- The core of one of the two middle fingers on a figurine's hand. Each hand has four fingers.
- Datum: the wrist's pivot axis; the hand points along -y.
- At the wrist four 0.6 mm wires lie in a square bundle, bound and soldered in a wire coil that covers y = 0.4 to -2.4.
- The middle two lie side by side, 0.6 mm between centres. Each leaves the bundle in a plane turned 35 degrees forward, one to each side.
- Each finger wears a white sleeve, 1.8 mm outside, 0.64 mm bore, 8 mm long. The sleeves must not touch, and should spread about 8 degrees each.
- The tip should lie 12 to 13 mm from the pivot.
- Turning the hand by one fingertip takes 1.4 N mm.
- 80 a year, indoors.

The wire must take solder at one end and a sleeve at the other, so I use bare 0.6 mm copper, shaped on the wire bender.

A straight 3 mm root runs from y = 0.5 to -2.5, just longer than the binding. The sleeves are three times as thick as the wires, so a single 8 degree bend would leave them overlapping at the root. I crank the wire instead: 30 degrees out, 1.2 mm straight, then 22 degrees back. Where the sleeve begins, the wire has moved out by 0.83 mm. With the 35 degree turn and the wire's own place in the bundle, the two sleeves stand 1.96 mm apart between centres, which just clears their 1.8 mm.

Both bends have a 0.9 mm radius. The last 8 mm are straight for the sleeve and end 12.4 mm from the pivot.

Pushed at the tip, the finger sees 0.11 N x 9.8 mm = 1.1 N mm at the binding. That is about 52 MPa, which drawn copper takes without bending.

CAD program (FreeCAD, mm):

```python
"""Inner finger wire.

y is measured from the wrist's pivot axis, as in the brief. x = 0 is the middle of the wire's own root, 0.3 mm beside that axis, and x points outward in the plane of the bends, which is turned 35 degrees forward on the hand.
"""

import FreeCAD as App
import Part
from FreeCAD import Vector

FINGER_WIRE = 0.6
FINGER_TOP, FINGER_ROOT, FINGER_BEND_R = 0.5, 3, 0.9
out, bare, fan = 30, 1.2, 8  # angle out of the wrist, bare length, angle of the finger
FINGER_L = 8


def wire_path(start, heading, toward, moves):
    """Centre line of a wire from its moves: ("FEED", length), ("TURN", angle) or ("BEND", angle, radius)."""
    at, ahead, side = Vector(start), Vector(heading), Vector(toward)
    edges = []
    for word, amount, *bend in moves:
        if word == "FEED":
            end = at + ahead * amount
            edges.append(Part.LineSegment(at, end).toShape())
            at = end
        elif word == "TURN":
            side = App.Rotation(ahead, amount).multVec(side)
        else:
            radius = bend[0]
            pivot = ahead.cross(side)
            angles = [0, amount / 2, amount]
            points = [at + (side - App.Rotation(pivot, a).multVec(side)) * radius for a in angles]
            edges.append(Part.Arc(*points).toShape())
            turn = App.Rotation(pivot, amount)
            at, ahead, side = points[-1], turn.multVec(ahead), turn.multVec(side)
    return Part.Wire(edges)


def bent_wire(size, start, heading, toward, moves):
    path = wire_path(start, heading, toward, moves)
    profile = Part.Wire([Part.makeCircle(size / 2, start, heading)])
    return path.makePipeShell([profile], True, False)


moves = [("FEED", FINGER_ROOT), ("BEND", out, FINGER_BEND_R), ("FEED", bare), ("TURN", 180), ("BEND", out - fan, FINGER_BEND_R), ("FEED", FINGER_L)]

result = bent_wire(FINGER_WIRE, Vector(0, FINGER_TOP, 0), Vector(0, -1, 0), Vector(1, 0, 0), moves)
Part.show(result)
```
